Two air muscles raise an exoskeleton's arm. They come down from the shoulder, pass over the upper end of a rail outside the arm, and are fixed lower down. Without protection they would rub on the rail's end. Design the piece that carries them past it.

From the rail's top end and outer face:
- The rail is 20 mm wide and 3 mm thick. A band lies against its inner face and curves away on both sides.
- Two rivet heads, 7 mm across and 2.4 mm high, stand on the rail 6 and 19 mm below its end.
- The muscles are fixed about 154 mm below the end, 11 mm out from the face and 16 mm apart.
- Each is 14 mm across when slack and swells under air, to about 25 mm with the arm raised 60°. Together they pull 840 N, and slide with every lift.
- The braid must not chafe, and the muscles must not slip off sideways.

The yearly need is 20.

The muscles need a curved surface with no edge in their path, so I make a saddle with two grooves. Double curvature and a volume of 20 point to printing: solid PETG, stood on end so that the layers run across the side wings. The grooves are sanded smooth.

Their floor follows a 100 mm radius from 7.5 mm above the rail's end to 36.5 mm below. If the muscles follow the whole arc, 25°, they press inward with 2 × 840 × sin 12.7° = 370 N. At the crest the floor stands 4.5 mm off the rail. A slack muscle's centre is then 11.5 mm out, in line with its fixing at 11.

The grooves are 22 mm apart, with a 14 mm section radius that takes a muscle swollen to 25 mm, and their outer sides are 4.5 mm high to keep the muscles in. Above 22 mm the two muscles press against each other, but they slide together, so their braids hardly rub. The wings grip the rail's edges by 2.5 mm, with 0.2 mm of play each side, so that one sunk rivet is enough. Pockets clear the two rivet heads.

The ridge between the grooves is only 1.4 mm high. As high as the outer sides, it would be just 1.4 mm wide, so the rivet's 7 mm sink would cut 2.8 mm into each groove and leave a sharp rim where a swollen muscle lies. Cut down, the ridge is 9.8 mm wide and holds the whole sink, whose rim has a 1 mm radius. It needn't be high, for swollen muscles keep each other apart and the outer sides keep both in. Slack muscles lie 8 mm apart, so a sideways pull might bring one over the ridge, but the edges that it meets there are rounded. Sharp ends on the grooves would chafe the braid too, so they are rounded by 0.8 mm, about the most that the 0.9 mm rounds along the sides allow.

The part in FreeCAD (millimetres):

```python
"""Lifter guide. A crowned shoe that straddles the top of the outer rail. Its two grooves carry the lifters clear of the rail's end and the band's edge.
x = 0 is the rail's outer face, and z runs up the rail, whose top end is at z = 202.5. TOP_Z is the middle of the band."""

import FreeCAD as App
import Part
from FreeCAD import Vector

RIVET_3 = 3.2
RAIL_W = 20
TOP_Z = 190
BAND_RIVET = 6.5
SHOE_W, SHOE_SPAN, SHOE_WRAP, SHOE_PLAY, SHOE_RIVET, SHOE_FLOOR = 46, (166, 210), 2.5, 0.2, 172, 3  # the lifters' guide on the outer rail
SHOE_CREST, SHOE_CROWN, SHOE_GROOVE, SHOE_PITCH = (4.5, 186), 100, (14, 4.5), 22  # thickness and height of the crest; radius and depth of a groove
SHOE_RIDGE, SHOE_END_R, SHOE_RIM_R = 1.4, 0.8, 1  # the ridge is low, and so wide enough for the rivet's sink; rounds of the grooves' ends and the sink's rim
X, Y = Vector(1, 0, 0), Vector(0, 1, 0)
FAR = 500

(low, high), (thick, crest), (r, depth) = SHOE_SPAN, SHOE_CREST, SHOE_GROOVE
hub = Vector(thick - SHOE_CROWN, 0, crest)
cheek = (SHOE_W + SHOE_PITCH) / 4  # from the centre to the middle of either high side
cheek_w = SHOE_W - 2 * cheek

shoe = Part.makeCylinder(SHOE_CROWN + SHOE_RIDGE, 2 * cheek, hub - Y * cheek, Y)
shoe = shoe.multiFuse([
    Part.makeCylinder(SHOE_CROWN + depth, cheek_w, hub + Y * (y - cheek_w / 2), Y)
    for y in (-cheek, cheek)
]).removeSplitter()
for y in (-SHOE_PITCH / 2, SHOE_PITCH / 2):
    shoe = shoe.cut(Part.makeTorus(SHOE_CROWN + r, r, hub + Y * y, Y))
shoe = shoe.removeSplitter()
shoe = shoe.makeFillet(0.9, [e for e in shoe.Edges if isinstance(e.Curve, Part.Circle) and e.Curve.Radius > SHOE_CROWN + 0.01])

shoe = shoe.common(Part.makeBox(FAR, FAR, high - low, Vector(-SHOE_WRAP, -FAR / 2, low))).removeSplitter()
ends = [e for e in shoe.Edges if e.CenterOfMass.x > 0 and not low + 0.01 < e.CenterOfMass.z < high - 0.01]
shoe = shoe.makeFillet(SHOE_END_R, ends)

rail_w = RAIL_W + 2 * SHOE_PLAY
shoe = shoe.cut(Part.makeBox(FAR, rail_w, FAR, Vector(-FAR, -rail_w / 2, 0)))
for d in (-BAND_RIVET, BAND_RIVET):  # room for the heads of the band's rivets
    shoe = shoe.cut(Part.makeCylinder(4, 2 * SHOE_FLOOR, Vector(-SHOE_FLOOR, 0, TOP_Z + d), X))

rivet = Vector(thick + depth, 0, SHOE_RIVET)
shoe = shoe.cut(Part.makeCylinder(3.5, thick + depth - SHOE_FLOOR, rivet, -X))
shoe = shoe.cut(Part.makeCylinder(RIVET_3 / 2 + 0.1, FAR, rivet, -X)).removeSplitter()
sink = [e for e in shoe.Edges if abs(e.CenterOfMass.y) < 4 and abs(e.CenterOfMass.z - SHOE_RIVET) < 4]
shoe = shoe.makeFillet(SHOE_RIM_R, [max(sink, key=lambda e: e.CenterOfMass.x)])  # its rim

result = shoe
Part.show(result)
```
